On a spraying drone, the leads to each motor run inside a tubular arm. This part holds them where they enter the arm from the body, so that vibration and folding of the arm do not pull on their connectors.

- The arm's bore is 37 mm across, with four ribs at 90°. Each rib is 6 mm wide and its tip lies 15 mm from the axis.
- Through it pass two 12 AWG silicone leads, each about 4.5 mm across, and one thin signal pair.
- It must stay put by itself and come out again for repair.
- It meets damp air, traces of pesticide and constant vibration.
- 4,000 a year.

The part has to grip both the tube and the leads without any fastener, so I make it an elastic plug. EPDM stands up to damp and most spray liquids.

The outline follows the ribbed bore but is 0.4 mm larger all round: 18.9 mm in radius, with notches 5.2 mm wide for the 6 mm ribs. That squeeze holds it in place, and the ribs stop it from turning and twisting the leads.

The 9 mm hole is just as wide as the two power leads side by side. The signal pair lies in the gap beside them. Squeezing the rim also presses the hole onto the leads.

The shape is the same through its 6 mm thickness, so it can be die-cut from sheet and needs no mould.

The model, in CadQuery:

```python
"""Cable bung. Grips the drive leads where they leave the body."""

import cadquery as cq

TUBE_D = 40
TUBE_WALL = 1.5
RIB_W, RIB_T = 6, 5  # four ribs in the inner tube carry its threads
BUNG_BORE = 9
BUNG_T = 6

grow = 0.4

result = (
    cq.Workplane("XY")
    .circle(TUBE_D / 2 - TUBE_WALL + grow)
    .extrude(BUNG_T)
    .polarArray(TUBE_D / 2, 0, 360, 4)
    .rect(2 * (RIB_T - grow), RIB_W - 2 * grow)
    .cutBlind(BUNG_T)
    .edges("|Z")
    .fillet(1)
    .faces(">Z")
    .workplane(origin=(0, 0, BUNG_T))
    .hole(BUNG_BORE)
)
```
